- Swings a breaker's live moving contact about 22° and insulates it from the handle's linkage. It also shows "off" in a window.
- Datums: a 2 mm steel pivot pin and the pole's middle plane.
- Contact: 1.9 mm thick, on the middle plane, turning on a 2 mm stud 9.9 mm behind the pivot and 5.1 above. A spring lifts its tail, whose top edge must be stopped 9.3 mm above the pivot.
- Latch: 1.21 mm thick, from 4.9 mm left, on a 2 mm stud 9.2 mm in front and 3.4 above. The link pushes on it.
- Both studs are steel, knurled where they are pressed in.
- A trip lever straddles the carrier on the pin, leaving 2.4 mm left and 4.45 right.
- A case stop, 2.4 mm round, lies 8.2 mm behind and 8.5 above, from 4.6 mm right outwards.
- Window: 1.8 to 5.1 mm left, 1.6 to 3.8 above, 13.6 in front.
- Loads, closed: 19 N on the contact's stud, 28 N from the link.
- 4,000 operations; 1,000,000 a year.

Everything hangs on one 2 mm plate, set to the right of the contact, with bosses standing off both faces. It can then be moulded in two halves without slides. PBT-GF30 is stiff, insulates, and takes up little moisture, so the holes keep their size. It must be the flame-retardant V0 grade, as the carrier holds a live contact beside the arc.

The link pushes 7.6 mm to the left of the plate's middle: 28 N x 7.6 mm = 213 N mm of twist. A web 3.6 mm wide therefore joins the hub to the latch's boss. The hub gives the pivot pin 6.5 mm of bearing and has 0.35 mm of play in the trip lever.

Both stud holes are 1.985 mm, for a press fit. The studs' knurls still grip where the scatter of moulding takes up the 0.015 mm. The contact's boss is 5.2 mm thick and runs on to 6.5 mm right, where it meets the case stop at off. A 2.6 mm peg stops the contact's tail.

The flag is a curved strip, 12.2 to 13.3 mm from the pivot. It fills the window at off and has risen clear of it at on. The plastic is coloured green, so it needs no paint.

CAD program (CadQuery, mm):

```python
"""Carrier. Carries latch and moving contact, and shows its green flag in the window when off"""

from math import cos, radians, sin, tan
import cadquery as cq

PITCH = 18
DRAFT = 0.6
PRESS = 0.015
HALF = PITCH / 2
PIN_D = 2
HUB_D = 4.4
LATCH_R = 9.8
LATCH_AT = 160
LATCH_T = 1.21
LATCH_X = -4.9
LEVER_X, PLATE_X = (-5.2, -2.4), (2.3, 4.3)
FLAG_R = (12.2, 13.3)
FLAG_AT = (160, 176)
CONTACT_T = 1.9
CONTACT_PIN = (9.9, 5.1)
CONTACT_BOSS, TAIL, PEG_D = 5.2, (1, 4.2), 2.6
TAIL_PEG = (3.2, CONTACT_PIN[1] + TAIL[1] + PEG_D / 2)


def polar(centre, r, angle):
    return centre[0] + r * cos(radians(angle)), centre[1] + r * sin(radians(angle))


O = (0, 0)


def boss(d, centre, start, end, true_at=None, taper=DRAFT):
    """A round boss along x, narrowing by the draft as it goes, with its diameter true at true_at."""
    true_at = start if true_at is None else true_at
    slope = tan(radians(taper)) * (1 if end > start else -1)
    return cq.Workplane(obj=cq.Solid.makeCone(
        d / 2 - (start - true_at) * slope,
        d / 2 - (end - true_at) * slope,
        abs(end - start),
        cq.Vector(start, *centre),
        cq.Vector(end - start, 0, 0),
    ))


def pad(points, start, end):
    """Extrudes a polygon from start to end along x, narrowing by the draft as it goes."""
    return cq.Workplane("YZ").workplane(offset=start).polyline(points).close().extrude(end - start, taper=DRAFT)


def flag(start, end, inside, outside, x_start, x_end):
    """A sector of the position indicator about the pivot."""
    return (
        boss(2 * outside, O, x_start, x_end)
        .cut(boss(2 * inside, O, x_start, x_end, taper=-DRAFT))
        .intersect(pad([O, polar(O, 20, end), polar(O, 20, start)], x_start, x_end))
    )


latch = polar(O, LATCH_R, LATCH_AT)
plate_t = PLATE_X[1] - PLATE_X[0]

plate = (
    cq.Workplane("YZ").workplane(offset=PLATE_X[0])
    .polyline([O, latch, TAIL_PEG, CONTACT_PIN]).close().extrude(plate_t)
    .moveTo(*O)
    .lineTo(*polar(O, FLAG_R[1], FLAG_AT[0]))
    .threePointArc(polar(O, FLAG_R[1], sum(FLAG_AT) / 2), polar(O, FLAG_R[1], FLAG_AT[1]))
    .close().extrude(plate_t)
    .pushPoints([O]).circle((HUB_D + 0.4) / 2).extrude(plate_t)
    .pushPoints([latch]).circle(HUB_D / 2).extrude(plate_t)
    .pushPoints([TAIL_PEG]).circle((PEG_D + 0.4) / 2).extrude(plate_t)
)

# the web keeps the link's force from twisting the plate
web = pad(
    [polar(O, 1.8, LATCH_AT - 90), polar(latch, 1.8, LATCH_AT - 90),
     polar(latch, 1.8, LATCH_AT + 90), polar(O, 1.8, LATCH_AT + 90)],
    PLATE_X[0], LEVER_X[1] + 0.2,
)

carrier = (
    plate
    .union(flag(*FLAG_AT, *FLAG_R, PLATE_X[0], -5.6))
    .union(boss(HUB_D, O, PLATE_X[0], LEVER_X[1] + 0.2))
    .union(web)
    .union(boss(HUB_D - 0.2, latch, PLATE_X[0], LATCH_X + LATCH_T + 0.1))
    .union(flag(LATCH_AT, LATCH_AT + 8, LATCH_R + 0.5, FLAG_R[1], PLATE_X[0], LATCH_X + LATCH_T + 0.1))
    .union(boss(PEG_D, TAIL_PEG, PLATE_X[0], 0.1 - CONTACT_T / 2, true_at=0))
    .union(boss(CONTACT_BOSS, CONTACT_PIN, PLATE_X[0], CONTACT_T / 2 + 0.1))
    .union(boss(CONTACT_BOSS, CONTACT_PIN, PLATE_X[0], 6.5))
    .cut(cq.Workplane("YZ").circle((PIN_D + 0.2) / 2).extrude(HALF, both=True))
    .cut(cq.Workplane("YZ").pushPoints([latch, CONTACT_PIN]).circle((PIN_D - PRESS) / 2).extrude(HALF, both=True))
)

result = carrier
```
